We need the rear connecting piece of a robot's forearm, 200 a year. It joins the elbow's hinge servo to the wrist unit, and stops the elbow from bending backwards.

Datum is the elbow axis; x along it from the limb's middle, y up the forearm. The part lies against the back of both bodies, 17 mm behind the axis. M3 threads wait at (12, −24) and (−12, −38) in the servo, and at (−8, −102) and (16, −102) in the wrist unit.

With the elbow straight, lobes on the upper arm's fork show edges at y = 4.7. They are 3 mm thick and start 24.5 and 25 mm from the middle. Contact should come about 2° later. A visitor can force the straight arm back with 150 N at y = −230. A clip for a 4.5 mm lead also needs an M3 thread at (8, −72), screwed in from behind.

The stop sets the shape. The visitor's 150 N makes 34.5 N m about the elbow, and the part works only 18 mm behind the axis, so it must push back with 1.9 kN, half on each lobe.

I take the force edge on, in a flat plate of 2 mm 5052 aluminium, laser-cut. Two wings reach 27.5 mm to each side, with their top at y = 4. The gap of 0.7 mm closes after 2.1°. Each wing is 6 mm deep at its tip and slopes to 14 mm at its root, where 960 N × 8 mm gives about 120 MPa against a yield of about 190.

Below, the plate is 36 mm wide and runs down to the wrist unit, where its foot is offset to cover both threads. Four 3.4 mm holes take M3 screws. The clip's place gets a 4.2 mm hole for a self-clinching M3 nut, as a thread cut in 2 mm sheet would have only four turns.

CAD program (FreeCAD, mm):

```python
"""Elbow link. The forearm's rear link; its wings meet the lobes on the upper arm's fork. z = 0 is its rear face, 19 behind the elbow axis."""

import math
import FreeCAD as App
import Part
from FreeCAD import Vector

HORN_PROUD = 2.5
BIG_DEEP = 44
BIG_ROWS = (24, 38)
SERVO_PITCH = 24
SMALL_ROW = 18
SMALL_MID = 4
YOKE_T = 3
YOKE_HALF = BIG_DEEP / 2 + HORN_PROUD
WING_H = 6
ELBOW_WING = 4
LINK_T = 2
CLINCH = {3: (4.2, 0.9, 6.3, 1.5), 8: (10.5, 1.4, 14.4, 5.5)}  # self-clinching nuts: hole, shank, body, height
CLINCH_HOLE = CLINCH[3][0]
WRIST = 120
CLEAR = {3: 3.4, 4: 4.5, 5: 5.5, 6: 6.6, 8: 9}


def outline(*corners):
    """A face through corners (x, y, radius), each rounded."""
    points, runs = [Vector(x, y, 0) for x, y, _ in corners], []
    for k, (_, _, radius) in enumerate(corners):
        here = points[k]
        back = (points[k - 1] - here).normalize()
        on = (points[(k + 1) % len(points)] - here).normalize()
        half = back.getAngle(on) / 2
        middle = (back + on).normalize()
        runs.append([here + back * (radius / math.tan(half)), here + middle * (radius / math.sin(half) - radius), here + on * (radius / math.tan(half))])
    edges = []
    for run, after in zip(runs, runs[1:] + runs[:1]):
        edges.append(Part.Arc(*run).toShape())
        if (after[0] - run[-1]).Length > 1e-6:
            edges.append(Part.LineSegment(run[-1], after[0]).toShape())
    return Part.Face(Part.Wire(edges))


def holes(spots, d):
    return [Part.makeCylinder(d / 2, LINK_T + 2, Vector(x, y, -1)) for x, y in spots]


FOREARM_SPOTS = [(SERVO_PITCH / 2, BIG_ROWS[0]), (-SERVO_PITCH / 2, BIG_ROWS[1])]
SMALL_SPOTS = [SMALL_MID - SERVO_PITCH / 2, SMALL_MID + SERVO_PITCH / 2]


def both_sides(half):
    return [(-x, *rest) for x, *rest in half] + half[::-1]


FOREARM_CLIP = (8, -72)
top = ELBOW_WING
wing = YOKE_HALF + YOKE_T

row, waist = WRIST - SMALL_ROW, max(62, FOREARM_SPOTS[1][1] + 12)
head = both_sides([(18, top - WING_H - 8, 2), (wing, top - WING_H, 2), (wing, top, 1)])
plate = outline(*head, (18, -waist, 10), (21, -row + 12, 10), (21, -row - 7, 4), (-14, -row - 7, 4), (-18, -waist, 10)).extrude(Vector(0, 0, LINK_T))
screws = holes([(y, -z) for y, z in FOREARM_SPOTS] + [(y, -row) for y in SMALL_SPOTS], CLEAR[3])
nut = holes([FOREARM_CLIP], CLINCH_HOLE)

result = plate.cut(screws + nut)
Part.show(result)
```
